On a drone's propeller, two blades pivot on upright steel bushes of 7.97 mm diameter, 80 mm apart, held at the bottom by the hub; this part holds them at the top. At full speed each blade pulls its bush outward with 2.5 kN, of which 1.2 kN comes to this part, the two pulls opposing each other. A 15 mm washer lies on each side of it round every bush. Under it, four cap screws with 7 mm heads stand on a 31 mm circle about the middle, at 45° to the line of the bushes, and a straight key must reach them with this part in place. It works in spray and sun, and 1,600 a year are needed.

The two pulls cancel through the part, so it is a flat tie in tension. I laser-cut it from 3 mm 7075-T6, chosen for strength at low weight on a spinning part, and anodise it. Laser-cut holes are too rough for bushes, so both are reamed to 8 mm in a jig, which also sets their 80 mm spacing.

Round each bush is a 24 mm eye: it covers the 15 mm washers and leaves 8 mm of metal beside the hole. Bearing pressure is 1,200 / (8 × 3) = 50 MPa.

Between the eyes the strap narrows to 13 mm. The screw heads begin 7.5 mm from the centreline and the strap ends at 6.5 mm, so the key, and even the screws, pass straight up beside it. Curves of 15 mm radius lead from waist to eyes.

A slot of 30 × 5 mm runs along the middle. The 8 mm of width left beside it is the weakest section, at 1,200 / 24 = 50 MPa.

CAD program (CadQuery, mm):

```python
"""Hub strap."""

import cadquery as cq

PIVOT_R = 40
STRAP_T, STRAP_EYE, STRAP_WAIST, STRAP_SLOT = 3, 24, 13, (30, 5)
BUSH_D = 8
SIDES = (1, -1)

PIVOTS = [(s * PIVOT_R, 0) for s in SIDES]

eyes = cq.Workplane("XY").pushPoints(PIVOTS).circle(STRAP_EYE / 2).extrude(STRAP_T)

strap = (
    cq.Workplane("XY")
    .rect(2 * PIVOT_R, STRAP_WAIST)
    .extrude(STRAP_T)
    .union(eyes)
    .edges("|Z")
    .filter(lambda e: abs(e.Center().y) > 1)
    .fillet(15)
)

result = (
    strap.faces(">Z")
    .workplane(origin=(0, 0, 0))
    .slot2D(*STRAP_SLOT)
    .cutThruAll()
    .pushPoints(PIVOTS)
    .hole(BUSH_D)
)
```
